For grip in loose soil, each wheel of a lunar rover carries fourteen cross blades, which makes 112 a year. The blade stands on a rim 226 mm in diameter, 122 mm wide and 1.5 mm thick, and reaches a circle of 250 mm. The rim has two slots for it, 10.2 mm long and 2.2 wide, centred 42 mm either side of the middle, and the joint is welded. In ground tests the wheel's peak torque of 10 N m can rest on a single blade's edge.

A flat blade needs nothing but a laser cut, and 5052-H32 suits welding to a rim of aluminium. The two circles set its height at 12 mm, and it spans the rim's full 122 mm so that no part of the tread slips without a blade.

Peak torque puts 10 N m / 0.125 m = 80 N on the edge, 12 mm above the rim. If the two tabs alone held the blade, 20 mm of root at 2 mm thickness would see 80 × 12 / 13.3 = 72 MPa. That comes close to the yield of sheet that welding has softened, so the weld has to run along the blade as well.

The tabs are 10 mm long and 1.5 deep, so they end flush with the rim's inside. They locate the blade without a jig. The outer corners have a 1.5 mm radius.

The part in FreeCAD (millimetres):

```python
"""Grouser."""

import FreeCAD as App
import Part
from FreeCAD import Vector

WHEEL_D = 250
WHEEL_W = 122
RIM_D, RIM_T, BLADE_T = 226, 1.5, 2
TAB_L = 10
TAB_ROW = 42

blade_h = (WHEEL_D - RIM_D) / 2

blade = Part.makeBox(blade_h, WHEEL_W, BLADE_T, Vector(0, -WHEEL_W / 2, 0))
outer_corners = [
    e for e in blade.Edges
    if abs(e.CenterOfMass.x - blade_h) < 1e-6 and abs(e.Length - BLADE_T) < 1e-6
]
blade = blade.makeFillet(1.5, outer_corners)

tabs = [
    Part.makeBox(RIM_T, TAB_L, BLADE_T, Vector(-RIM_T, y - TAB_L / 2, 0))
    for y in (TAB_ROW, -TAB_ROW)
]
grouser = blade.multiFuse(tabs).removeSplitter()

result = grouser
Part.show(result)
```
